- Closes the front of a drill's head and carries its main switch, with 230 V terminals inside.
- Datum: the head's flat front face, on its centreline, heights from the head's underside. The face is 76 mm wide and reaches up to 123 mm. M4 holes lie 21 mm to each side, at 13 and 108 mm.
- Switch: a front plate 56 x 84 mm, centred at 79 mm height. Its body behind the plate is 32 x 46 mm and 14 mm deep, with terminals 8 mm longer. Two 3.5 mm tapping screws sit 36 mm above and below its middle.
- Two 7 mm cables come down from a cover whose floor is at 128 mm. The mains cord, also 7 mm, comes out of the head's face by a 9 mm hole, 29.5 mm left of the centreline at 88 mm. Two M4 earth screws sit in the face 22 mm to each side, at 40 mm.
- No finger may reach the terminals. The operator slaps the switch to stop.
- 5,000 a year.

ABS V0 insulates, resists flame near live terminals and takes knocks. One moulding, open at the back where the head closes it, needs only a simple two-part tool.

The housing is 47 mm deep. Body and terminals use 22 mm, which leaves 25 mm for connectors and cables. The front is upright from 37 mm height upward. Its edges are rounded to 3.5 mm, which leaves 80 mm flat, so the 84 mm plate overhangs by about 1 mm below and 2 mm above. That does no harm, as the switch's opening and both its screws lie within the flat. Below that it slopes back to a chin 18 mm deep. Walls are 2.5 mm thick, and the sides lean 4 degrees to leave the mould.

Four deep wells bring the M4 screws' heads to within 2.5 mm of the head, so short screws clamp firmly. The upper two are hidden behind the switch's plate, so the housing goes on first. Two bosses behind the front take the switch's screws.

Both cables from the cover enter by one slot in the top, 28 mm long and open at the back. It is 7.5 mm wide at its front end and widens to 10.4 mm at the head, so that the tool's halves shut on leaning faces. That is still too narrow for a 12 mm finger, and the widest part lies only 5 mm under the cover's floor. The mains cord comes through the head's face inside the housing and needs no opening. Three grooves run round the chin.

The part in build123d (millimetres):

```python
"""Switch housing."""

import math
from build123d import *

CAST_DRAFT = 1.5
MOULD_DRAFT, MOULD_FILLET, SHUT_OFF = 0.6, 0.8, 3  # the last is the lean of faces on which a mould's halves shut
HEAD_Z = 1285
HEAD_CHIN = 4
HOUSING_HALF, HOUSING_DEEP, HOUSING_CHIN, HOUSING_KNEE, HOUSING_TOP, HOUSING_WALL = 37.5, 47, 18, 37, 123, 2.5
HOUSING_DRAFT, HOUSING_CORNER, HOUSING_GROOVES, FLUTE_R, FLUTE_DEEP = 4, 3.5, (24, 28.5, 33), 2.2, 0.7
HOUSING_SCREWS = [(x, z) for x in (-21, 21) for z in (13, 108)]
CABLE_SLOT_X, CABLE_SLOT_W, CABLE_SLOT_L = 6, 7.5, 28  # too narrow for a finger
SWITCH_Z = 1364
SWITCH_BODY = (32, 46, 14)
SWITCH_SCREW = 36
RIGHT = (1, 0, 0)
FRONT = (0, -1, 0)
CUT = Mode.SUBTRACT


def tan(degrees):
    return math.tan(math.radians(degrees))


def lean(length, draft=CAST_DRAFT):
    """How far a face with draft falls back over a length."""
    return length * tan(draft)


def outline(points, plane=Plane.XZ):
    """A closed outline through (u, v) or (u, v, corner radius); on XZ it is a half section to revolve."""
    with BuildSketch() as sketch:
        Polygon(*[p[:2] for p in points], align=None)
        for u, v, radius in (p for p in points if len(p) == 3):
            fillet(sketch.vertices().sort_by_distance((u, v, 0))[0], radius)
    face = sketch.face()
    return plane * (face if face.normal_at().Z > 0 else -face)


def turned(points):
    """What a half section encloses as it turns about z."""
    return Solid.revolve(outline(points), 360, Axis.Z)


def rod(d, start, end, mode=Mode.ADD):
    """A round boss, or with CUT a hole, between two points."""
    way = Vector(end) - Vector(start)
    add(Solid.make_cylinder(d / 2, way.length, Plane(start, z_dir=way)), mode=mode)


def boss(d, start, end, draft=CAST_DRAFT):
    """A round boss between two points, narrowing from d by the draft."""
    way = Vector(end) - Vector(start)
    return Solid.make_cone(d / 2, d / 2 - way.length * tan(draft), way.length, Plane(start, z_dir=way))


def mirrored(half):
    """The points of an outline that is symmetric about u = 0, from those on one side."""
    return [*half, *[(-p[0], *p[1:]) for p in half[::-1] if p[0]]]


def sharp_edges(builder):
    """The edges at which two faces meet at an angle."""
    normals = {}
    for face in builder.faces():
        for edge in face.edges():
            normals.setdefault(edge, []).append(face.normal_at(edge @ 0.5))
    return ShapeList(edge for edge, pair in normals.items() if pair[0].get_angle(pair[-1]) > 20)


def drafted(w, l, radius, height, draft, plane=Plane.XY):
    """A rounded rectangle on a plane, narrowing by the draft over its height."""
    less = abs(height) * tan(draft)
    with BuildPart() as body:
        for rise, inset in ((0, 0), (height, less)):
            with BuildSketch(plane.offset(rise)):
                RectangleRounded(w - 2 * inset, l - 2 * inset, radius - inset)
        loft(ruled=True)
    return body.part


def housing_body(inset):
    """The housing's outside, or what lies so far within it."""
    slope = math.atan2(HOUSING_KNEE - HEAD_CHIN, HOUSING_DEEP - HOUSING_CHIN)
    low, top, deep, half = HEAD_CHIN + inset, HOUSING_TOP - inset, HOUSING_DEEP - inset, HOUSING_HALF - inset
    chin, knee = HOUSING_CHIN - inset * math.tan(slope / 2), HOUSING_KNEE + inset * math.tan(math.pi / 4 - slope / 2)
    narrow = half - HOUSING_DEEP * tan(HOUSING_DRAFT)
    with BuildPart() as body:
        extrude(outline([(0, low), (0, top), (-deep, top - 1), (-deep, knee), (-chin, low + 0.4)], Plane.YZ), half, both=True)
        extrude(outline([(-half, 0), (half, 0), (narrow, -HOUSING_DEEP), (-narrow, -HOUSING_DEEP)], Plane.XY), HOUSING_TOP, mode=Mode.INTERSECT)
        fillet(body.edges().filter_by_position(Axis.Y, -HOUSING_DEEP - 1, -1), HOUSING_CORNER - inset)
    return body.part


def housing_room():
    """The room within the housing, round the wells of its fixing screws and the bosses of the switch's"""
    well, places = Solid.make_cone(6.2, 7, HOUSING_DEEP), [Plane((x, 0, z), x_dir=RIGHT, z_dir=FRONT) for x, z in HOUSING_SCREWS]
    with BuildPart() as lower_well:  # it stands on the floor
        add(well)
        add(drafted(10, 8, 1, -HOUSING_DEEP, MOULD_DRAFT, Plane((0, -8, HOUSING_DEEP))))
        fillet(lower_well.edges(Select.NEW).filter_by_position(Axis.Z, 1, HOUSING_DEEP - 1), 1.5)
    with BuildPart() as room:
        add(housing_body(HOUSING_WALL))
        add([place * lower_well.part for place in places[::2]], mode=CUT)
        fillet(sharp_edges(room).filter_by_position(Axis.Y, -HOUSING_DEEP, -1), MOULD_FILLET)
        add([place * well for place in places[1::2]], mode=CUT)
        for z in (SWITCH_Z - HEAD_Z - SWITCH_SCREW, SWITCH_Z - HEAD_Z + SWITCH_SCREW):
            add(boss(7.5, (0, -HOUSING_DEEP, z), (0, 10 - HOUSING_DEEP, z)), mode=CUT)
        fillet(sharp_edges(room).group_by(Axis.Y)[0], MOULD_FILLET)
    return room.part


def housing_notch():
    """The slot by which the cables go up to the cover; it widens toward the head"""
    r, end = CABLE_SLOT_W / 2, -CABLE_SLOT_L
    flare, floor = lean(CABLE_SLOT_L, SHUT_OFF), HOUSING_TOP - 2 * HOUSING_WALL
    with BuildPart() as notch:
        extrude(outline(mirrored([(r + flare, 0), (r, end, r - 0.5)]), Plane((CABLE_SLOT_X, 0, floor))), 4 * HOUSING_WALL)
        extrude(outline([(0, floor), (0, HOUSING_TOP + flare), (end, HOUSING_TOP), (end, floor)], Plane.YZ), HOUSING_HALF, both=True, mode=Mode.INTERSECT)
    return notch.part


def housing_flute(z):
    """A round groove that runs level along both sides and across the chin."""
    run, out = (HOUSING_DEEP - HOUSING_CHIN) / (HOUSING_KNEE - HEAD_CHIN), FLUTE_R - FLUTE_DEEP
    front = -HOUSING_CHIN - (z - HEAD_CHIN) * run - out * math.hypot(1, run)
    side = [(HOUSING_HALF + out + lean(y, HOUSING_DRAFT), y, z) for y in (-5, front)]
    with BuildPart() as flute:
        with BuildLine() as way:
            FilletPolyline(*mirrored(side), radius=HOUSING_CORNER + out + 0.6)
        with BuildSketch(Plane(way.wire() @ 0, z_dir=way.wire() % 0)):
            Circle(FLUTE_R)
        sweep(path=way.wire())
        fillet(flute.edges().filter_by(GeomType.CIRCLE).group_by(Axis.Y)[-1], FLUTE_R - 0.2)
    return flute.part


def facing_front(y, z=0):
    return Plane.XZ.offset(-y).shift_origin((0, y, z))


middle, front = SWITCH_Z - HEAD_Z, -HOUSING_DEEP
with BuildPart() as housing:
    add(housing_body(0))
    add([housing_flute(z) for z in HOUSING_GROOVES], mode=CUT)
    add(housing_room(), mode=CUT)
    with Locations(*[Plane((x, -HOUSING_WALL, z), z_dir=(0, -1, 0)) for x, z in HOUSING_SCREWS]):
        add(turned([(0, 0), (4.6, 0, MOULD_FILLET), (5.2, HOUSING_DEEP), (0, HOUSING_DEEP)]), mode=CUT)
        Cylinder(2.25, 4 * HOUSING_WALL, mode=CUT)
    add(drafted(SWITCH_BODY[0] + 1.2, SWITCH_BODY[1] + 1.2, 2.6, -HOUSING_WALL, MOULD_DRAFT, facing_front(front, middle)), mode=CUT)
    for z in (middle - SWITCH_SCREW, middle + SWITCH_SCREW):
        rod(2.8, (0, front, z), (0, front + 10, z), CUT)
    add(housing_notch(), mode=CUT)

result = housing.part
```
